A toothed belt drives the carriage of a plate reader's drawer, and this piece ties the two together and signals the home position. The datum is the right-hand of two M3 holes in the carriage's upright side face; the other is 23.5 mm to its left. The belt is 6 mm wide, runs horizontally 23.5 mm below the datum with its back level with that face, and is gripped by a 16 mm wide toothed plate with M3 threads 18 and 29 mm below the datum. The motor can pull 41 N. At the left end of travel a slotted light sensor stands from 41.5 to 29.5 mm left of the datum, 11 to 17 mm above it; its 5 mm slot is centred 1 mm outside the side face, and its floor is 39 mm left. The deck is 37 mm below the datum. The yearly need is 1,200, in a warm chamber at up to 45 °C.

All the faces to be joined lie in one plane, so a flat plate does the work without a bend. It is laser-cut from 2 mm stainless 304 and tumbled. The belt's back lies against it, and the toothed plate clamps from the other side.

A 12 mm high bar spans the two carriage screws, and a 16 mm wide leg drops from it to the belt. The pull acts 17.5 mm below the bar, so the leg bends with 41 x 17.5 = 720 N mm, or about 8 MPa in a section of 2 x 16 mm. The pull's moment about the carriage screws, 41 x 23.5 N mm, is held by a pair 23.5 mm apart, which adds 41 N on each. Beside the leg it bends the bar with 41 x 15.5 = 640 N mm, about 13 MPa in 2 x 12 mm, the highest stress in the plate.

The home flag is part of the same outline: a 10 mm wide finger that rises to 18 mm above the datum. It passes the sensor's slot with 1.5 mm on each side, and at the hard stop its edge is still 1.5 mm from the slot's floor. No separate flag has to be set.

The part in OpenSCAD (millimetres):

```openscad
// Belt arm. Ties the belt to the carriage; its finger is the home flag. Drawn with x to the right and y up; the datum hole is at [393.5, 97], not at the origin.

$fn = 96;

CHAMBER_X = [79, 429];
END_T = 8;
RAIL_Z = 97;
CARRIAGE_L = 69;
BELT_Z = 73.5;
CLAMP_X = 393.5;
ARM_T = 2;
ARM_SCREWS_X = [370, 393.5];
SENSOR_Z = 111;
CLEAR_M3 = 3.4;
INNER_X = [CHAMBER_X[0] + END_T, CHAMBER_X[1] - END_T];
CLAMP_ZS = [BELT_Z - 5.5, BELT_Z + 5.5];
CORNER_R = 1.5;
eps = 0.01;

left = INNER_X[1] - CARRIAGE_L + 4;
low = RAIL_Z - 6;
high = RAIL_Z + 6;

module disc(d, z0, z1, points = [[0, 0]]) {
    for (p = points)
        translate([p[0], p[1], z0])
            cylinder(d = d, h = z1 - z0);
}

// Rounds the outer and the inner corners alike.
module round_corners(r) {
    offset(r = r) offset(r = -2 * r) offset(delta = r) children();
}

module outline() {
    round_corners(CORNER_R)
        polygon([
            [left, low],
            [CLAMP_X - 8, low],
            [CLAMP_X - 8, CLAMP_ZS[0] - 4],
            [CLAMP_X + 8, CLAMP_ZS[0] - 4],
            [CLAMP_X + 8, high],
            [left + 10, high],
            [left + 10, SENSOR_Z + 4],
            [left, SENSOR_Z + 4]
        ]);
}

difference() {
    linear_extrude(height = ARM_T) outline();
    disc(CLEAR_M3, -eps, ARM_T + eps, concat(
        [for (x = ARM_SCREWS_X) [x, RAIL_Z]],
        [for (z = CLAMP_ZS) [CLAMP_X, z]]
    ));
}
```
